This cover closes the top of a four-armed toy quadcopter; 100,000 are needed a year. Heights are from the seam, and x runs along each arm from the craft's middle. The lower shell has a lip 1 mm high and 0.55 mm thick, set 0.45 mm inside the common outline, which ends in round pods of 13.8 mm radius at x = 112. Screws of 1.4 mm come up from it at x = 46 (its seat is at -0.8) and at x = 108.5, 9.9 mm to each side (seats at -2.5).

In each pod a 15.4 mm gear turns at x = 113 and a 4.3 mm pinion at x = 103.7, with teeth up to 6.5 and 6.8; the cover must lift off over them. It also keeps down an 8.5 mm motor, whose top is at x = 103.7 and height 2, and a lamp at x = 68.5, whose top is at -2.8, with two legs that stand 4 mm up from there, 2.5 mm apart across the arm. Mass counts, and a landing upside down brings 18 N.

The cover has to be light and survive crashes, so I mould it in PP with a 0.8 mm wall. The gate sits on the canopy's crown. From there the melt runs about 140 mm to the seam at each pod's end, some 175 wall thicknesses, and reaches all four alike.

A keyhole opening in each pod clears the gear by 1.3 mm and the pinion by 0.9 mm, so the cover lifts straight off once the propellers, whose blades pass over it, are unscrewed. The 48 vents are cut along the mould's pull too, and need no slides.

At the seam a 0.4 mm skirt goes outside the lip and short tabs stand behind it, so the edge can't slip either way. Bosses 3.1 mm across, with 1.1 mm pilots, reach down to the screw seats. Two fingers end 0.2 mm above each motor's rim, and a small blade ends 0.2 mm above each lamp. They hold both without further screws.

The part in CadQuery (millimetres):

```python
"""Upper shell."""

import math
import cadquery as cq

ARMS = {"front left": 45, "rear left": 135, "rear right": 225, "front right": 315}
ROTOR_X = 113
WALL = 0.8
DRAFT = 1.0
ARM_END = 105
END_ROWS = [(32, 32, 11.5), (40, 25, 11), (50, 18.6, 10), (60, 14.2, 8.3), (70, 11.3, 6.7),
            (80, 9.9, 5.8), (90, 9.5, 5.4), (ARM_END, 9.5, 5.4)]
FLANK_ROWS = [(28, 28, 10), (33, 23.5, 9.5), (40, 18.5, 8.6), (50, 13.6, 7.2), (60, 10.8, 6),
              (70, 9.7, 5.5), (85, 9.5, 5.4), (ARM_END, 9.5, 5.4)]
DECK_Z, DECK_FALL = 15.4, 0.078  # the top falls away toward the pods
CANOPY_AT, CANOPY_RADII, CANOPY_PITCH = (-3, 0, 7.3), (38, 30.2, 18), 2.5
POD_X = 112
POD_R = 13.8
POD_TOP = 8.8
POD_EDGE = 2.5
POD_MOUTH_R, POD_LOBE_X, POD_LOBE_R = 9, 105.5, 4.8
VENTS, VENT_X, VENT_PITCH, VENT_W, VENT_L, VENT_SLANT = 5, 55.5, 4.8, 1.1, 3.8, 25
VENT_Y_END, VENT_Y_FLANK = (9.6, 6.3), (7.0, 5.7)  # first and last vent of a row
CROSS_VENTS, CROSS_VENT_AT, CANOPY_SETBACK = [(0, 4), (3.5, 5.5)], (33.7, 1.6), 1.1  # (step, length) of each; the rear ones stand further out
LINE_W, LINE_DEPTH, LINE_FOOT = 0.6, 0.15, 2
CANOPY_LINE = [(34.7, 0), (30.9, 12.7), (18.4, 24.2), (2, 29), (-14.7, 27.6), (-29.7, 19.7), (-38.8, 9.4), (-41.3, 0)]
SHOULDER_LINE = [(32, -3.7), (40.5, -3.7), (40.5, 8), (39, 19)]
VENT_LINE_END, VENT_LINE_FLANK = [(50, 8.6), (53.5, 13), (66, 10.1), (79, 8.6), (77.5, 4.2)], [(50, 6.2), (53.5, 10.2), (66, 8.8), (79, 8.3), (77.5, 4)]
CUFF_LINE = [(93.5, 10), (87, 4)]
SADDLE_X, SADDLE_W, SADDLE_H = 91, 6.4, 0.5
RIB_T = 0.8
GUIDE_X = 80
SKIRT_T, LIP_T, LIP_H, LIP_PLAY, LIP_LEAN, TAB_X, TAB_REACH = 0.4, 0.55, 1, 0.05, 5, (46, 80), 2.2
PILOT_D = 1.1
BOSS_D = 3.1
SHELL_SCREW_X = 46
POD_SCREW = (-4.5, 9.9)
POD_SEAT = -2.5
BOSS_FOOT = -0.8
PILOT_DEPTH = 5
MODULE = 0.3
PINION_TEETH = 12
GEAR_TEETH = 50
MOTOR_X = ROTOR_X - MODULE * (PINION_TEETH + GEAR_TEETH) / 2
MOTOR_FACE = 2
LED_FLANGE_T = 1
LENS_X = 68.5
LENS_SEAT = -7.2
LENS_SOCKET_H = 3.4
KEEP_GAP = 0.2
ARM_LED_Z = LENS_SEAT + LENS_SOCKET_H + LED_FLANGE_T
SLOPE = math.tan(math.radians(DRAFT))


def at(x, y, angle=0):
    """A place in the plan, turned about Z."""
    return cq.Location((x, y, 0), (0, 0, 1), angle)


def on_arms(*spots):
    """The places (x, y) of an arm's frame, on all four arms."""
    return [at(0, 0, angle) * at(*spot) for angle in ARMS.values() for spot in spots]


def copies(places, *bodies):
    """All the bodies at each of the places, side by side on one stack."""
    return cq.Workplane().newObject([shape.moved(place) for place in places for body in bodies for shape in body.vals()])


def mirrored(points):
    return [(x, -y) for x, y in points]


def turned(*profile):
    """A round body about Z from its half section (r, z)."""
    return cq.Workplane("XZ").polyline(profile).close().revolve(360, (0, 0, 0), (0, 1, 0))


def post(d, root, tip):
    """A drafted round post, d across at its tip."""
    return turned((0, root), (d / 2 + abs(tip - root) * SLOPE, root), (d / 2, tip), (0, tip))


def bore(d, mouth, end, lead):
    """A straight hole, upward, with a lead-in at its mouth."""
    return turned((0, mouth), (d / 2 + lead, mouth), (d / 2, mouth + lead), (d / 2, end), (0, end))


def block(x0, x1, y0, y1, root, tip, slope=SLOPE):
    """A drafted block with the given plan at its tip."""
    def plan(grow, z):
        return [(x0 - grow, y0 - grow, z), (x1 + grow, y0 - grow, z), (x1 + grow, y1 + grow, z), (x0 - grow, y1 + grow, z)]
    base, cap = plan(abs(tip - root) * slope, root), plan(0, tip)
    sides = [[base[k - 1], base[k], cap[k], cap[k - 1]] for k in range(4)]
    faces = [cq.Face.makeFromWires(cq.Wire.makePolygon(points, close=True)) for points in (base, cap, *sides)]
    return cq.Workplane(obj=cq.Solid.makeSolid(cq.Shell.makeShell(faces)))


def between(table, x):
    """Reads a table of (x, value) by straight lines."""
    (x0, v0), (x1, v1) = next(((a, b) for a, b in zip(table, table[1:]) if x <= b[0]), table[-2:])
    return v0 + (v1 - v0) * max(x - x0, 0) / (x1 - x0)


def side_profile(rows, k, inset):
    """Points up the side wall and over the bevel at one row of the outline, in the arm's frame."""
    seam = cq.Vector(*rows[k][:2])
    if k == 0:
        along = cq.Vector(1, -1)
    elif k == len(rows) - 1:
        along = cq.Vector(1, 0)
    else:
        along = cq.Vector(*rows[k + 1][:2]) - cq.Vector(*rows[k - 1][:2])
    inward = cq.Vector(along.y, -along.x).normalized()
    width = rows[k][2]
    height = DECK_Z - DECK_FALL * (seam + inward * width).Length
    shoulder = 0.46 * height
    poles = [cq.Vector(0, 0), cq.Vector(0.07 * shoulder, 0.85 * shoulder), cq.Vector(0.14 * shoulder, 1.1 * shoulder), cq.Vector(width, height)]
    points = []
    for t in (0, 0.185, 0.37, 0.555, 0.74, 0.925, 1.11):
        spot = poles[0] * (1 - t) ** 3 + poles[1] * (3 * t * (1 - t) ** 2) + poles[2] * (3 * t * t * (1 - t)) + poles[3] * t ** 3
        way = ((poles[1] - poles[0]) * (1 - t) ** 2 + (poles[2] - poles[1]) * (2 * t * (1 - t)) + (poles[3] - poles[2]) * (t * t)).normalized()
        spot = spot + cq.Vector(way.y, -way.x if t > 0 else 0) * inset
        points.append(seam + inward * spot.x + cq.Vector(0, 0, spot.y))
    return points


def spun(p, angle):
    """A point turned about Z."""
    c, s = math.cos(math.radians(angle)), math.sin(math.radians(angle))
    return cq.Vector(p.x * c - p.y * s, p.x * s + p.y * c, p.z)


def outline(level, inset, flat=None):
    """One closed line round nose, flanks and tail, at one level of the side profiles."""
    curves = []
    for quarter, rows in enumerate((END_ROWS, FLANK_ROWS) * 2):
        half = [spun(side_profile(rows, k, inset)[level], -45) for k in range(len(rows))]
        run = [0]
        for a, b in zip(rows, rows[1:]):
            run.append(run[-1] + math.dist(a[:2], b[:2]))
        points = [*half[:0:-1], *(cq.Vector(p.x, -p.y, p.z) for p in half)]
        points = [spun(cq.Vector(p.x, p.y, p.z if flat is None else flat), 90 * quarter) for p in points]
        curves.append(cq.Edge.makeSpline(points, parameters=[*(run[-1] - s for s in run[:0:-1]), *(run[-1] + s for s in run)]))
    return cq.Wire.assembleEdges([edge for a, b in zip(curves, curves[1:] + curves[:1]) for edge in (a, cq.Edge.makeLine(a.endPoint(), b.startPoint()))])


def cross_body(inset):
    """The four arms with their bevels, before the deck trims them."""
    levels = [outline(level, inset) for level in range(7)]
    lid = outline(6, inset, flat=40)
    lofts = [cq.Solid.makeLoft(levels), cq.Solid.makeLoft([levels[-1], lid], True)]
    sides = [face for loft in lofts for face in loft.Faces() if face.BoundingBox().zlen > 1]  # without the flat ends
    faces = [cq.Face.makeFromWires(levels[0]), *sides, cq.Face.makeFromWires(lid)]
    return cq.Workplane(obj=cq.Solid.makeSolid(cq.Shell.makeShell(faces)))


def pod_body(inset):
    """Half a pod: a drafted drum with a rounded edge."""
    top = POD_TOP - inset
    drum = turned((0, 0), (POD_R - inset, 0), (POD_R - inset - top * 3 * SLOPE, top), (0, top))
    return drum.faces(">Z").edges().fillet(POD_EDGE - inset)


def under_deck(drop):
    """All that lies under the deck, lowered by drop."""
    return turned((0, -1), (130, -1), (130, DECK_Z - 130 * DECK_FALL - drop), (0, DECK_Z - drop))


def canopy(inset):
    a, b, c = (r - inset for r in CANOPY_RADII)
    ball = cq.Solid.makeSphere(1, angleDegrees1=-90, angleDegrees2=90).rotate(cq.Vector(0, 0, 0), cq.Vector(0, 1, 0), 90)
    dome = ball.transformGeometry(cq.Matrix([[a, 0, 0, 0], [0, b, 0, 0], [0, 0, c, 0]]))
    dome = dome.rotate(cq.Vector(0, 0, 0), cq.Vector(0, 1, 0), -CANOPY_PITCH).translate(cq.Vector(*CANOPY_AT))
    above = cq.Workplane(origin=(0, 0, 2)).box(120, 120, 50, centered=(True, True, False))
    return cq.Workplane(obj=dome).intersect(above)


def seam_body(inset, lean, z0, z1):
    """A slab with the plan of the seam, inset; its sides lean in by an angle as they rise."""
    levels = [(inset + z * math.tan(math.radians(lean)), z) for z in (z0, z1)]
    slab = cq.Workplane(obj=cq.Solid.makeLoft([outline(0, step, flat=z) for step, z in levels], True))
    drum = turned((0, z0), *((POD_R - step, z) for step, z in levels), (0, z1))
    return slab.union(copies(on_arms((POD_X, 0)), drum))


def upper_body(inset):
    """The outside of the upper shell, or what lies inset under it."""
    return (
        cross_body(inset)
        .intersect(under_deck(inset))
        .union(canopy(inset))
        .union(copies(on_arms((POD_X, 0)), pod_body(inset)))
    )


ARM_SIDES = [(angle, hand, (hand > 0) == (k % 2 == 0)) for k, angle in enumerate(ARMS.values()) for hand in (1, -1)]


def vent_places():
    """A row of slanted vents on each bevel of each arm."""
    places = []
    for angle, hand, flank in ARM_SIDES:
        first, last = VENT_Y_FLANK if flank else VENT_Y_END
        for n in range(VENTS):
            y = last + (first - last) * (1 - n / (VENTS - 1)) ** 1.4
            places.append(at(0, 0, angle) * at(VENT_X + n * VENT_PITCH, hand * y, hand * (90 - VENT_SLANT)))
    return places


def mitres(points):
    """From each point of a line to the left edge of a bar of unit width along it."""
    normals = [cq.Vector(a.y - b.y, b.x - a.x).normalized() for a, b in zip(points, points[1:])]
    return [(a + b) * (1 / (2 + 2 * a.dot(b))) for a, b in zip([normals[0], *normals], [*normals, normals[-1]])]


def strip(points):
    """A flat bar along a line of points, mitred at its bends."""
    points = [cq.Vector(*p) for p in points]
    sides = [mitre * LINE_W for mitre in mitres(points)]
    rim = [*(p - m for p, m in zip(points, sides)), *(p + m for p, m in zip(points[::-1], sides[::-1]))]
    return cq.Workplane(origin=(0, 0, LINE_FOOT)).polyline([(p.x, p.y) for p in rim]).close().extrude(DECK_Z - LINE_FOOT)


def panel_lines():
    """The fine lines round the canopy and on the arms, as upright walls."""
    loop = cq.Edge.makeSpline([cq.Vector(x, y, LINE_FOOT) for x, y in [*CANOPY_LINE, *mirrored(CANOPY_LINE[-2:0:-1])]], periodic=True)
    outer, inner = (
        cq.Wire.assembleEdges([cq.Edge.makeSpline([loop.positionAt(k / 36) + spun(loop.tangentAt(k / 36), turn) * (LINE_W / 2) for k in range(36)], periodic=True)])
        for turn in (-90, 90)
    )
    walls = cq.Workplane(obj=cq.Solid.extrudeLinear(outer, [inner], cq.Vector(0, 0, DECK_Z - LINE_FOOT)))
    lines = [(angle, [*CUFF_LINE, *mirrored(CUFF_LINE[::-1])]) for angle in ARMS.values()]
    for angle, hand, flank in ARM_SIDES:
        lines += [(angle, line if hand > 0 else mirrored(line)) for line in ((VENT_LINE_FLANK, SHOULDER_LINE) if flank else (VENT_LINE_END,))]
    for angle, line in lines:
        walls.add(copies([at(0, 0, angle)], strip(line)))
    return walls.combine()


def seam_tabs():
    """Short ribs behind the lip, in the middle of nose, flanks and tail and along the arms."""
    walls = [(90 * k, 0, 1, math.hypot(*rows[0][:2])) for k, rows in enumerate((FLANK_ROWS, END_ROWS) * 2)]
    walls += [(angle, x, hand, between([row[:2] for row in (FLANK_ROWS if flank else END_ROWS)], x)) for angle, hand, flank in ARM_SIDES for x in TAB_X]
    tabs = cq.Workplane()
    for angle, x, hand, y in walls:
        tab = block(x - RIB_T / 2, x + RIB_T / 2, *sorted((hand * (y - TAB_REACH), hand * (y + 1))), DECK_Z, 0.2, SLOPE * 0.6)
        tabs.add(copies([at(0, 0, angle)], tab))
    return tabs


def panel_places():
    """The small vented panel beside the canopy, on each arm."""
    x, y = CROSS_VENT_AT
    return [at(0, 0, angle) * at(x + (CANOPY_SETBACK if "rear" in arm else -CANOPY_SETBACK), y * (-1) ** k) for k, (arm, angle) in enumerate(ARMS.items())]


def rib(x, root, tip):
    """A drafted rib across an arm."""
    return block(x - RIB_T / 2, x + RIB_T / 2, -17, 17, root, tip, SLOPE * 0.6)


SHELL_SCREWS = [(SHELL_SCREW_X, 0)]
POD_SCREWS = [(ROTOR_X + POD_SCREW[0], hand * POD_SCREW[1]) for hand in (1, -1)]


def pod_webs(root, tip):
    """The webs that join the bosses of one pod's screws to its wall."""
    web = block(0, POD_R / 3, -RIB_T, RIB_T, root, tip, SLOPE * 0.6)
    return copies([at(x, y, math.degrees(math.atan2(y, x - POD_X))) for x, y in POD_SCREWS], web)


def pod_mouth():
    """The opening over gear and pinion."""
    lean = math.acos((POD_MOUTH_R - POD_LOBE_R) / (ROTOR_X - POD_LOBE_X))
    ends = [(x - r * math.cos(lean), r * math.sin(lean)) for x, r in ((ROTOR_X, POD_MOUTH_R), (POD_LOBE_X, POD_LOBE_R))]
    feet = mirrored(ends)
    return (
        cq.Workplane(origin=(0, 0, POD_TOP - 2.5))
        .moveTo(*feet[0])
        .threePointArc((ROTOR_X + POD_MOUTH_R, 0), ends[0])
        .lineTo(*ends[1])
        .threePointArc((POD_LOBE_X - POD_LOBE_R, 0), feet[1])
        .close()
        .extrude(4)
    )


def vent_slot(length, width):
    return cq.Workplane(origin=(0, 0, 3)).box(length, width, DECK_Z - 4.5, centered=(True, True, False))


def make_upper_shell():
    # bosses and ribs
    finger = block(3.5, 5.5, -RIB_T / 2, RIB_T / 2, POD_TOP, MOTOR_FACE + KEEP_GAP)
    fingers = copies([at(0, 0, 146), at(0, 0, -146)], finger)  # two fingers keep each motor down
    # a blade between its legs keeps each lamp, and the lens under it, in the arm
    blade = block(-1.3, 1.3, -RIB_T / 2, RIB_T / 2, DECK_Z - DECK_FALL * LENS_X - WALL / 2, ARM_LED_Z + KEEP_GAP, SLOPE * 0.6)
    inner = (
        copies(on_arms((0, 0)), rib(GUIDE_X, DECK_Z, 5.5), rib(SHELL_SCREW_X, DECK_Z, 8.5), pod_webs(POD_TOP, 0.2))
        .combine()
        .union(seam_tabs())
        .union(copies(on_arms(*SHELL_SCREWS), post(BOSS_D, DECK_Z, BOSS_FOOT)))
        .union(copies(on_arms((MOTOR_X, 0)), fingers))
        .intersect(upper_body(WALL / 2))
        .union(copies(on_arms((LENS_X, 0)), blade))
        .union(copies(on_arms(*SHELL_SCREWS), post(BOSS_D, 0, BOSS_FOOT)))
        .union(copies(on_arms(*POD_SCREWS), post(BOSS_D, POD_TOP - WALL + 0.1, POD_SEAT)))
    )

    lines = panel_lines().cut(upper_body(LINE_DEPTH))

    # room for the lower shell's lip
    rebate = seam_body(SKIRT_T, LIP_LEAN, -0.1, LIP_H + 0.1).cut(
        seam_body(SKIRT_T + LIP_T + 3 * LIP_PLAY, -DRAFT, -0.2, LIP_H + 0.2)
    )

    # a low pad on each arm, against the pod
    pad = (
        cq.Workplane(origin=(0, 0, POD_TOP - 2))
        .rect(POD_X - POD_R + 2 - SADDLE_X, SADDLE_W)
        .extrude(5)
        .edges("|Z")
        .fillet(1)
    )
    saddles = under_deck(-SADDLE_H).intersect(copies(on_arms(((SADDLE_X + POD_X - POD_R + 2) / 2, 0)), pad))

    vents = copies(vent_places(), vent_slot(VENT_L, VENT_W))
    for step, length in CROSS_VENTS:
        vents.add(copies([place * at(step, 0) for place in panel_places()], vent_slot(VENT_W, length)))

    pilots = copies(on_arms(*SHELL_SCREWS), bore(PILOT_D, BOSS_FOOT, BOSS_FOOT + PILOT_DEPTH, 0.2))
    pilots.add(copies(on_arms(*POD_SCREWS), bore(PILOT_D, POD_SEAT, POD_TOP - 2 * WALL, 0.2)))

    return (
        upper_body(0)
        .union(saddles)
        .cut(upper_body(WALL))
        .union(inner)
        .cut(rebate)
        .cut(lines)
        .cut(vents)
        .cut(pilots)
        .cut(copies(on_arms((0, 0)), pod_mouth()))
    )


result = make_upper_shell()
```
